In a servo motor fed from 220 V, one side of each coil lies in a slot between its own tooth and the coil of the next phase, and this liner insulates it from both. Seen from the motor's axis with the tooth along X, the slot is bounded by the tooth's flank at y = 2 mm, the tip's back at x = 16.7 mm, the yoke at x = 23.9 mm and the joint plane at 15°, beyond which a neighbour has the same liner. The iron is 50 mm long, and the wire leaves it over saddles 3 mm high. Wire is wound on from the joint side before the neighbour is in place. Any path over a surface from wire to iron must be at least 2 mm, at up to 125 °C. Two per tooth on twelve teeth come to 1.2 million a year.

The liner must be open for winding and closed afterwards, which calls for a folded film rather than a moulded sleeve. I use 0.2 mm polyester, cut on a steel-rule die and folded hot. Thin film also leaves the slot to the copper.

It follows tip, flank and yoke, with outer bends of 0.4 mm radius. Two flaps stand open until the tooth is wound. Then the short one folds over the coil and the long one over it, with a lap of 2.2 mm, so there is no straight way out through the seam.

The closed flap stays 0.05 mm short of the joint plane, so the next segment can close. With its neighbour's liner, at least two layers, 0.4 mm of film, part the phases.

The liner is 54.6 mm long. It stands 2.3 mm out of the iron at each end, which gives the surface path, and stays below the saddles' tops.

The model, in CadQuery:

```python
"""Slot liner. Wraps one side of a coil all round, against the iron and against the next phase. Drawn folded shut, as it sits over the finished coil; its flaps stand open until the tooth is wound."""

from math import cos, radians, tan
import cadquery as cq

sheet_t = 0.5
sheets = 100
stack_length = sheets * sheet_t
teeth = 12
tooth_w = 4
half_pitch = 180 / teeth
tooth_from, tooth_to = 16.7, 23.9  # the flat back of the tooth's tip and the flat inner face of the yoke
liner_t, liner_r, liner_out, liner_gap, liner_lap = 0.2, 0.4, 2.3, 0.05, 2.2  # the way from wire to iron is 2.5 at least


def lean(depth, angle):
    """How far a line at that angle moves sideways over that depth."""
    return depth * tan(radians(angle))


def beside_joint(x, gap):
    """The point at x that stands so far off the joint with the next segment."""
    return x, lean(x, half_pitch) - gap / cos(radians(half_pitch))


lap_from = tooth_from + liner_r
lap_to, short_flap_gap = lap_from + liner_lap, liner_gap + liner_t + 0.02
liner_length = stack_length + 2 * liner_out


def liner_path(skin=0):
    """The liner's outer face (skin = 0) or its inner: a short flap, the tooth's tip, its flank, the yoke, and a long flap that laps the short one."""
    x0, x1, flank = tooth_from + skin, tooth_to - skin, tooth_w / 2 + skin
    return [beside_joint(lap_to, short_flap_gap + skin), beside_joint(x0, short_flap_gap + skin), (x0, flank),
            (x1, flank), beside_joint(x1, liner_gap + skin), beside_joint(lap_from, liner_gap + skin)]


def at_bends(path):
    """Picks the upright edges at the path's bends, not those at its two ends."""
    return lambda edge: any((edge.Center() - cq.Vector(x, y, 0)).Length < 0.001 for x, y in path[1:-1])


outer, inner = liner_path(), liner_path(liner_t)
liner = (
    cq.Workplane("XY")
    .workplane(offset=-liner_length / 2)
    .polyline(outer + inner[::-1])
    .close()
    .extrude(liner_length)
)
liner = liner.edges("|Z").filter(at_bends(outer)).fillet(liner_r)
liner = liner.edges("|Z").filter(at_bends(inner)).fillet(liner_r - liner_t)

result = liner
```
